Design the metal seat that joins an ankle hub to a printed nylon heel cup. The cup must not slip round on the hub, since the foot's angle is read from the hub, and the plastic must not creep under the screw.

Take the ankle axis and the cup's outer boss face as datum. The nylon is 5 mm thick there: a 3 mm wall and a 2 mm boss of 28 mm diameter. The hub has a spigot of 15.94 mm that enters 1 mm, a central M4 thread, and a 2 mm dowel 5.4 mm from the axis, at 45° below forward, standing 2 mm out of the spigot's end. Round the spigot, the hub's 27 mm flange stays 0.1 mm clear of the boss. The screw goes in from the ankle's side, where a foam pad covers it, so nothing may stand proud. The wall ends 16 mm above the axis.

In walking the frame pulls with up to 10 N, mostly outward. With the knee on its stop and 100 N at the thigh cuff, it pushes fore and aft with about 105 N, 15 mm outside the spigot's end. Ten a year.

Metal has to fill the whole grip of the M4 screw, so the insert runs through the full 5 mm of nylon and bears on the end of the hub's spigot. The hub's flange clears the boss by only 0.1 mm, and printed nylon can stray by more: once the insert is bonded, the boss must be dressed flush with the neck's end, or the flange squeezes the nylon. I mill it from 6061-T6; even at 105 N strength does not decide. At 15 mm that load tips the joint with 1.6 N m, which 200 N of clamping holds at the spigot's 8 mm radius; an M4 screw gives well over 1 kN.

A 19 mm neck passes through the wall. On the ankle's side it carries a plate 1.5 mm thick and 24 wide, extended 8 mm downward. That shape cannot turn in its recess, and an outward pull presses the plate against the wall instead of peeling the bond. The plate reaches 12 mm above the axis, inside the wall's edge.

A recess 16 mm wide and 1 deep centres the spigot. The dowel hole is reamed to 2.02 mm: its 0.02 mm of play and the spigot's 0.06 mm add up to 0.85° at 5.4 mm radius, and the tightened screw holds even that still. It is 2.3 mm deep, so the dowel never bottoms. The screw's countersink lies in the plate's face, and the pad lies flat over it.

CAD program (CadQuery, mm):

```python
"""Foot insert. Bonded into the cup's wall, and bears on the end of the hub's spigot: the foot screw clamps metal only.

x points forward, y up, and z outward along the ankle axis; the boss's outer face lies at z = -14.
"""

from math import cos, radians, sin
import cadquery as cq

CLEARANCE = {2: 2.4, 3: 3.4, 4: 4.5}
SUNK_HEAD = 2.24
FLANGE_Z = -14
SPIGOT_D = 16
SPIGOT_H = 1
PIN_PILOT = 1.9
PIN_FIT = 2.02
PIN_RADIUS, PIN_ANGLE, PIN_SOCKET, PAST_REAMER = 5.4, -45, 2.3, 0.5
SPIGOT_Z = FLANGE_Z - SPIGOT_H
CUP_WALL = 3
CUP_BOSS_H = 2
INSERT_W = 24
INSERT_DROP = 8
INSERT_T = 1.5
INSERT_NECK = 19
INSERT_Z = FLANGE_Z - CUP_BOSS_H - CUP_WALL


def polar(radius, angle):
    return radius * cos(radians(angle)), radius * sin(radians(angle))


HUB_PIN = polar(PIN_RADIUS, PIN_ANGLE)

neck = (
    cq.Workplane("XY", origin=(0, 0, INSERT_Z))
    .circle(INSERT_NECK / 2)
    .extrude(FLANGE_Z - INSERT_Z)
)

result = (
    cq.Workplane("XY", origin=(0, -INSERT_DROP / 2, INSERT_Z))
    .slot2D(INSERT_DROP + INSERT_W, INSERT_W, 90)
    .extrude(INSERT_T)
    .union(neck)
    .faces(">Z")
    .workplane(origin=(0, 0, FLANGE_Z))
    .hole(SPIGOT_D, SPIGOT_H)
    .copyWorkplane(cq.Workplane("XY", origin=(0, 0, SPIGOT_Z)))
    .pushPoints([HUB_PIN])
    .hole(PIN_FIT, PIN_SOCKET)
    .pushPoints([HUB_PIN])
    .hole(PIN_PILOT, PIN_SOCKET + PAST_REAMER)
    .faces("<Z")
    .workplane(origin=(0, 0, INSERT_Z))
    .cskHole(CLEARANCE[4], 4 * SUNK_HEAD, 90)
)
```
